- Holds a thermostat and its hot copper probe in the phenolic case of a plug-in griddle control.
- Datum: the M3 screw that clamps probe and thermostat on top of this part; x toward the cord.
- Case: fixing screws of 2.9 mm at (34.5, ±14), on bosses 9 mm across. A 4 mm locating post at (22, 0).
- The probe's end reaches about 190 °C. As little of that heat as possible should reach the case.
- Force along the probe when plugging in: about 10 N.
- Live leads pass at y = ±11 near the clamp screw, so stay within ±8 there. At the fixing screws the lip inside the case leaves y = ±20.3.
- Thickness available under the probe: 1 mm.
- Quantity: 60,000 a year.

The part must be stiff in its plane yet a poor path for heat, which points to thin stainless steel. It is 304 sheet, 0.8 mm thick, flat, and pierced and blanked in one stroke, so all holes keep their places to each other.

It is a T. The stem is 10 mm wide and stays clear of the live leads. Over the 29.5 mm to the crossbar it passes 16 W/mK x 8 mm² / 29.5 mm = 0.004 W/K, or less than half a watt at 100 K. Mild steel would pass about three times as much.

The crossbar reaches to y = ±19 and takes the two case screws in 3.2 mm holes. The clamp screw has a hole of the same size. A 4.3 mm hole fits over the locating post. The corners are rounded.

The model, in CadQuery:

```python
"""Support. The datum, the clamp screw, is at x = STACK_X = 37 here, and the locating post at KNOB_X; z = 0 is the underside."""

import cadquery as cq

KNOB_X = 59
STACK_X = 37
SUPPORT_T = 0.8
BACKSTOP_D = 4
WING_SCREWS = [(71.5, -14), (71.5, 14)]

WING_X, WING_Y = WING_SCREWS[1]
# corners (x, y, radius)
SUPPORT = [(STACK_X - 6, -5, 3), (WING_X - 5, -5, 2), (WING_X - 5, -WING_Y - 5, 4), (WING_X + 5, -WING_Y - 5, 4)]
SUPPORT += [(x, -y, r) for x, y, r in reversed(SUPPORT)]

support = cq.Workplane("XY").polyline([(x, y) for x, y, _ in SUPPORT]).close().extrude(SUPPORT_T)
for x, y, radius in SUPPORT:
    corner = cq.selectors.NearestToPointSelector((x, y, SUPPORT_T / 2))
    support = support.edges("|Z").edges(corner).fillet(radius)

support = (
    support.faces(">Z")
    .workplane(origin=(0, 0, 0))
    .pushPoints([(STACK_X, 0), *WING_SCREWS])
    .hole(3.2)
    .faces(">Z")
    .workplane(origin=(0, 0, 0))
    .pushPoints([(KNOB_X, 0)])
    .hole(BACKSTOP_D + 0.3)
)

result = support
```
